Two yokes keep a drone's tank upright in its tray; 200 are needed a year. Heights are from the tray's underside. The tray is 151.4 mm wide outside, with sides 34 mm high. It offers 3.4 mm holes through both sides at 28 mm, and through its floor 60 mm either side of the middle. Above it the tank's flat sides stand 142 mm apart. A strap, 18 mm wide and 1.5 mm thick, runs round the tank and outside the yokes at a height of 63 mm, and must not slip up or down. If the loaded machine lies on its side, each yoke holds 54 N at about 120 mm. Spray chemicals run over it.

A yoke must reach under the tray and up both sides, which makes it a flat U. I laser-cut it from 12 mm acetal plate. Acetal is slippery against the tank, takes up hardly any water and needs no finish.

The uprights are 13.5 mm thick just above the tray, taper to 5 mm and end at 165 mm, well past the tank's centre of mass. They leave 1.5 mm beside the tank, so that it can swell and still be slid out. Just above the tray's sides they step inward over the edges.

A notch 20 mm high and 2 to 3 mm deep keeps the strap in place. The weakest section is at the side bolt's hole: 54 N x 92 mm / 152 mm³ = 33 MPa, about half of what acetal stands.

Under the floor the bar is 11 mm deep, with 2.3 mm pilots for tapping screws. The bolt holes are drilled through the edges in a jig.

The model, in build123d:

```python
"""Tank yoke. Passes under the tray, whose underside is z = 0, and stands up on both sides of the tank; the strap lies in its notches."""

from build123d import *

CLEAR = {3: 3.4, 4: 4.5, 5: 5.5}
TAPPING_PILOT = 2.3
SHEET = 1.21
LEG_D = 16
CRADLE_Z = 411
TRAY_T = SHEET
TRAY_HALF = 74.5
TRAY_FLANGE = 34
TRAY_Z = CRADLE_Z + LEG_D / 2
PAD = (18, 300, 4)
TANK_Z = TRAY_Z + TRAY_T + PAD[2]
TANK_W = 142
STRAP_UP = 58
GROOVE_W = 20
YOKE_T = 12
YOKE_H = 165
YOKE_UNDER = 11
YOKE_TIP = 5
YOKE_IN, YOKE_NOTCH, YOKE_OUT = TANK_W / 2 + 1.5, 83, 86
YOKE_BOLT_UP, YOKE_SCREW_X = 28, 60


def rod(start, way, d, length, mode=Mode.ADD):
    """A round feature of the piece being built, from a point along a direction."""
    add(Solid.make_cylinder(d / 2, length, Plane(start, z_dir=way)), mode=mode)


def bore(start, way, d, length):
    rod(start, way, d, length, Mode.SUBTRACT)


flange, step, strap = TRAY_HALF + TRAY_T, TRAY_FLANGE + 1, TANK_Z - TRAY_Z + STRAP_UP
low, high = strap - GROOVE_W / 2, strap + GROOVE_W / 2
with BuildPart() as yoke:
    with BuildSketch(Plane.XZ) as profile:
        Polygon((0, -YOKE_UNDER), (YOKE_OUT, -YOKE_UNDER), (YOKE_OUT, low - 3), (YOKE_NOTCH, low), (YOKE_NOTCH, high), (YOKE_NOTCH + 2, high + 1),
                (YOKE_IN + YOKE_TIP, YOKE_H), (YOKE_IN, YOKE_H), (YOKE_IN, step), (flange, step), (flange, 0), (0, 0), align=None)
        fillet(profile.vertices().sort_by_distance((YOKE_OUT, -YOKE_UNDER, 0))[0], 8)
        fillet([profile.vertices().sort_by_distance((flange, 0, 0))[0], *profile.vertices().group_by(Axis.Y)[-1]], 2)
        mirror(about=Plane.YZ)
    extrude(amount=YOKE_T / 2, both=True)
    bore((-YOKE_OUT, 0, YOKE_BOLT_UP), (1, 0, 0), CLEAR[3], 2 * YOKE_OUT)
    for x in (-YOKE_SCREW_X, YOKE_SCREW_X):
        bore((x, 0, 0), (0, 0, -1), TAPPING_PILOT, YOKE_UNDER)

result = yoke.part
```
